The still half of a direct-drive gimbal motor is built on this part, 600 a year. Measured from its mounting face, which takes four M3 screws on a 25 mm circle, it holds a stator of 18.05 mm bore from 8 to 15.5 mm, with coils that stand out 1.8 mm at each end, and two 10 x 15 x 4 mm bearings within the first 15.5 mm; a magnet ring of 46 mm turns from 6.5 mm upward. The bearings carry up to 320 N each in a hard landing, a 12.1 mm snap ring turns under the lower one, and the coils' leads, or a flat bundle 10 mm wide, must pass under the base to the outside or to the hollow shaft, which ends 1.6 mm above the mounting face. From 10 to 15 mm off the axis the bundle wears a silicone sleeve, 4.6 mm thick in all with 1 mm walls, which the base must squeeze into a groove 2.5 mm deep in the yaw motor's carrier.

Air gap and friction both depend on the two bearing seats and the stator's seat sharing one axis. That makes it a turned part, in 6061 for weight.

The bearings go as far apart as 15.5 mm allows, one at the top and one above a recess 3.5 mm deep and 18 mm wide, where the snap ring turns. A 13.5 mm shoulder between them stops both outer rings and still lets a tubular anvil through to back the upper inner ring during pressing. The tube round the upper seat is 18 mm outside, which leaves 1.5 mm of wall and glue room in the stator. A step at 8 mm sets the stator's height.

The flange is 46 mm wide and 5 mm thick, 1.2 mm below the coils and 1.5 mm below the ring. Its four M3 threads use the full thickness. Curved slots bring the coils' leads down into two crossed channels, 10 mm wide and 2 mm deep, clear of the bell and the magnet ring. At the middle the hollow shaft's end stands 0.4 mm into them, so leads that turn into its bore must lie less than 1.6 mm above the mounting face until they are inside its rim. The bundle's sleeve has 2.5 + 2 = 4.5 mm of room, and so is squeezed by 0.1 mm. It fills the channel, but ends 5 mm short of the shaft, and its wall keeps the leads about 1 mm above the mounting face at most. Four shallow slots mark the rim.

The model, in build123d:

```python
"""Gimbal motor base."""

import math
from types import SimpleNamespace
from build123d import *

BASE = (Align.CENTER, Align.CENTER, Align.MIN)
LEAD_IN = 0.3
GIMBAL = SimpleNamespace(ring_d=46, ring_z=6.5, ring_h=10.5, stator_d=39, stack_z=8, stack=7.5, base_d=46, flange=5, neck_d=20.5, tube_d=18, recess=3.5, recess_d=18,
                         bearing=(10, 15, 4), race=11.4, nose_d=11.2, clip=(9.5, 12.1, 1), clip_way=0, tail=1.6, channel=(10, 2), bore=7, bolt_circle=25, way_r=18.5, way_w=4, rim=3, crown_d=24, top=22, hub_d=22,
                         hollows=[(41, 18.5)], vent=(16.3, 8, 54), screw=2.5, screws=[(8.5, 0), (0, 8.5), (-8.5, 0), (0, -8.5)], head=(12, 1.5))
RIM_SLOT_D, RIM_SLOT_W, RIM_SLOT_DEPTH = 20, 2, 3  # four slots in the rim of a gimbal motor's base
BEARING_PRESS = 0.01


def polar(r, angle):
    return (r * math.cos(math.radians(angle)), r * math.sin(math.radians(angle)))


def bolt_circle(m):
    return [polar(m.bolt_circle / 2, a) for a in range(0, 360, 90)]


def turned(profile, mode=Mode.ADD):
    """Revolves a closed (radius, z) outline about z, into the part being built."""
    revolve(Plane.XZ * Face(Wire.make_polygon(profile)), Axis.Z, mode=mode)


def drill(points, d, z0, z1):
    """Upright holes from z0 to z1, in the part being built."""
    with Locations(*[(x, y, z0) for x, y in points]):
        Cylinder(d / 2, z1 - z0, align=BASE, mode=Mode.SUBTRACT)


def stack_top(m):
    return m.stack_z + m.stack


def base_profile(m):
    seat, width, top, c = (m.bearing[1] - BEARING_PRESS) / 2, m.bearing[2], stack_top(m), LEAD_IN
    outside = [(m.base_d / 2 - 1, 0), (m.base_d / 2, 1), (m.base_d / 2, m.flange - c), (m.base_d / 2 - c, m.flange), (m.neck_d / 2, m.flange), (m.neck_d / 2, m.stack_z),
               (m.tube_d / 2, m.stack_z), (m.tube_d / 2, top - c), (m.tube_d / 2 - c, top)]
    inside = [(seat + c, top), (seat, top - c), (seat, top - width), (seat - 0.75, top - width), (seat - 0.75, m.recess + width), (seat, m.recess + width),
              (seat, m.recess + c), (seat + c, m.recess), (m.recess_d / 2, m.recess), (m.recess_d / 2, 0)]
    return outside, inside


m = GIMBAL

outside, inside = base_profile(m)
with BuildPart() as base:
    turned(outside + inside)
    with BuildSketch():
        for angle in range(45, 360, 90):
            SlotArc(Edge.make_circle(m.way_r, start_angle=angle - 20, end_angle=angle + 20), m.way_w)
    extrude(amount=m.flange, mode=Mode.SUBTRACT)
    drill(bolt_circle(m), 3, 0, m.flange)
    if m.channel:
        for angle in (45, 135):
            Box(2 * m.base_d, *m.channel, rotation=(0, 0, angle), align=BASE, mode=Mode.SUBTRACT)  # the leads lie here, clear of the bell
        with Locations((0, 0, m.flange / 2)):
            with PolarLocations((m.base_d + RIM_SLOT_D) / 2 - RIM_SLOT_DEPTH, 4):
                Cylinder(RIM_SLOT_D / 2, RIM_SLOT_W, mode=Mode.SUBTRACT)

result = base.part
```
